Where the 5.5 mm mains cord leaves a hand mixer's body, it is bent to and fro each time the mixer is used, and this part must spread that bending. The body is split along the cord's axis. Measured inward from the outer face of its 11.6 mm round boss, an 8.2 mm hole leads to a rib whose inner face lies 13.9 mm deep, with open room behind it. A clamp further in takes the cord's pull, so the guard only has to stay in place when it is bent or tugged.

The guard has to be softer than the body and stiffer than the cord alone, so I mould it in a thermoplastic elastomer.

Outside the boss it stands 13 mm long and tapers from 9.2 to 8 mm. Its wall thins from about 1.7 to 1.25 mm, so the cord bends gradually and not at one edge. The tip's rim is rounded.

An 8 mm neck fills the hole. At its inner end a 10.6 mm flange, 2 mm thick, sits behind the rib and can't pull through. Since the body is split along the cord, the guard is simply laid in and trapped when the halves close; it needs no glue or clip.

The bore narrows from 6.1 mm at the flange to 5.5 mm at the tip. The core pin can so be drawn out at the flange, and the tip fits close round the cord. How many bends the cord survives is to be tested.

The model, in CadQuery:

```python
"""Cord guard."""

import cadquery as cq

PLAY = 0.1
GUARD_L = 13
GUARD_D = 9.2
GUARD_TIP = 8
CORD_D = 5.5
NECK_D, NECK_L, HEAD_D = 8, 14, 10.6

result = (
    cq.Workplane("XZ")
    .polyline([
        (CORD_D / 2, GUARD_L),
        (GUARD_TIP / 2, GUARD_L),
        (GUARD_D / 2, PLAY),
        (NECK_D / 2, PLAY),
        (NECK_D / 2, -NECK_L),
        (HEAD_D / 2, -NECK_L),  # flange
        (HEAD_D / 2, -NECK_L - 2),
        (CORD_D / 2 + 0.3, -NECK_L - 2),
    ])
    .close()
    .revolve(360, (0, 0, 0), (0, 1, 0))
    .faces(">Z")
    .edges(cq.selectors.RadiusNthSelector(-1))
    .fillet(0.9)
)
```
